Paint is sucked from a cup through this piece. Heights are from the inside of the cup's floor, and the cup's axis is the centre line.

At the top it screws into a stem on the axis: M8 × 0.75 female, 9 mm long, ending at a stop at 169.8 mm. Below the thread the stem has a plain 8.3 mm bore down to 143.3 mm. The cup is 108.6 mm inside, with a 7.8 mm radius round its floor, but its neck is only 79 mm wide and the piece must pass through it.

Painters often aim downward, so draw from the front of the cup, and leave no more than 60 ml when level. Flow is 200 ml/min at 50 mPa s, with 1.5 kPa of loss allowed. Set down on a bench, the piece may take 10 N sideways at its lower end. Thinner daily; 30,000 yearly.

To reach forward from the axis the tube needs a bend, and the neck decides how much. A 20 degree bend puts the mouth 34.8 mm forward; its outer edge is then at 38.6 mm, just inside the neck's 39.5 mm.

The tube is 8 mm 3003-H14 aluminium with a 1.2 mm wall, cut, threaded and bent. The wall leaves about 0.7 mm under the thread. The 5.6 mm bore loses 128 × 0.05 × 0.171 × 3.3e-6 / (π × 0.0056⁴) = 1.2 kPa.

It runs straight for 64 mm, turns on a 30 mm radius, almost four diameters so that it doesn't flatten, and continues for 96.5 mm. It is screwed to the stop, then back by less than a turn until it faces forward; 0.5 mm is allowed for that here. Anaerobic adhesive in the thread holds it there and keeps the cup's air out of the suction. The lowest edge is then 3 mm off the floor. Air enters at the mouth's upper lip, at 5.3 mm, which leaves under 50 ml. The sideways load puts 1,570 / 21 = 74 MPa on the thread's root, about half of yield. Under a harder knock the plain length below it comes to rest in the stem's 8.3 mm bore.

The model, in FreeCAD:

```python
"""Pickup tube.

The origin is the middle of its upper end, 169.3 mm above the inside of the cup's floor. Z is up and -X is forward.
"""

import math

import FreeCAD as App
import Part
from FreeCAD import Vector

TUBE_D = 8
TUBE_WALL = 1.2
TUBE_STRAIGHT, TUBE_BEND, TUBE_R, TUBE_SLANT = 64, 20, 30, 96.5

bend = math.radians(TUBE_BEND)
top = Vector(0, 0, 0)
bend_start = Vector(0, 0, -TUBE_STRAIGHT)
bend_mid = Vector(-TUBE_R * (1 - math.cos(bend / 2)), 0, -TUBE_STRAIGHT - TUBE_R * math.sin(bend / 2))
bend_end = Vector(-TUBE_R * (1 - math.cos(bend)), 0, -TUBE_STRAIGHT - TUBE_R * math.sin(bend))
tip = bend_end + Vector(-math.sin(bend), 0, -math.cos(bend)) * TUBE_SLANT
path = Part.Wire([
    Part.LineSegment(top, bend_start).toShape(),
    Part.Arc(bend_start, bend_mid, bend_end).toShape(),
    Part.LineSegment(bend_end, tip).toShape(),
])

outer = path.makePipeShell([Part.Wire(Part.makeCircle(TUBE_D / 2))], True, False)
inner = path.makePipeShell([Part.Wire(Part.makeCircle(TUBE_D / 2 - TUBE_WALL))], True, False)

result = outer.cut(inner)
Part.show(result)
```
